Two of these hold down a 22 kg battery that stands in an opening of a steel deck.

- The battery is 240 mm wide, and its top is level with the deck's top face. A foam mat under it pushes it up slightly.
- The deck has an M6 thread on each side, 135 mm from the battery's centre line.
- One strip crosses 100 mm behind the battery's middle, the other 140 mm ahead of it. Handles, terminals and a vent leave at least 26 mm free on either side of each line.
- An electronics tray hangs 20 mm above the deck.
- On a mine car the battery may jump with 3 g. The nearer strip then takes 380 N.

Dry inside the closed hull. The battery comes out for service. 100 a year.

Because battery and deck are level, the strap can be dead flat. It is a laser-cut strip of S235, 290 × 30 × 4 mm, with no bends, tumbled and zinc plated.

The 380 N spread over the battery's 240 mm gives 190 × (135 - 60) = 14,250 N mm at mid-span. The section modulus is 30 × 4²/6 = 80 mm³, so it bends to 178 MPa, under the 235 MPa yield. At 3 mm it would be 317 MPa and stay bent.

- **Width:** 30 mm keeps 11 mm away from the nearest fitting on the battery.
- **Holes:** 6.6 mm, 270 mm apart, for one M6 screw at each end. Strip and screw head together stand 10 mm high, half the space under the tray.
- **Corners:** 4 mm radius, so they don't cut hands or leads.

Two screws per strip free the battery.

CAD program (CadQuery, mm):

```python
"""Battery strip."""

import cadquery as cq

CLEARANCE = {3: 3.4, 4: 4.5, 5: 5.5, 6: 6.6, 8: 9, 10: 11, 12: 13.5}
STRIP_SCREW_X = 135
STRIP_W = 30
STRIP_T = 4


def make_battery_strip():
    strip = (
        cq.Workplane("XY")
        .rect(2 * STRIP_SCREW_X + 20, STRIP_W)
        .extrude(STRIP_T)
        .edges("|Z")
        .fillet(4)
    )
    holes = (
        cq.Workplane("XY")
        .pushPoints([(-STRIP_SCREW_X, 0), (STRIP_SCREW_X, 0)])
        .circle(CLEARANCE[6] / 2)
        .extrude(STRIP_T)
    )
    return strip.cut(holes)


result = make_battery_strip()
```
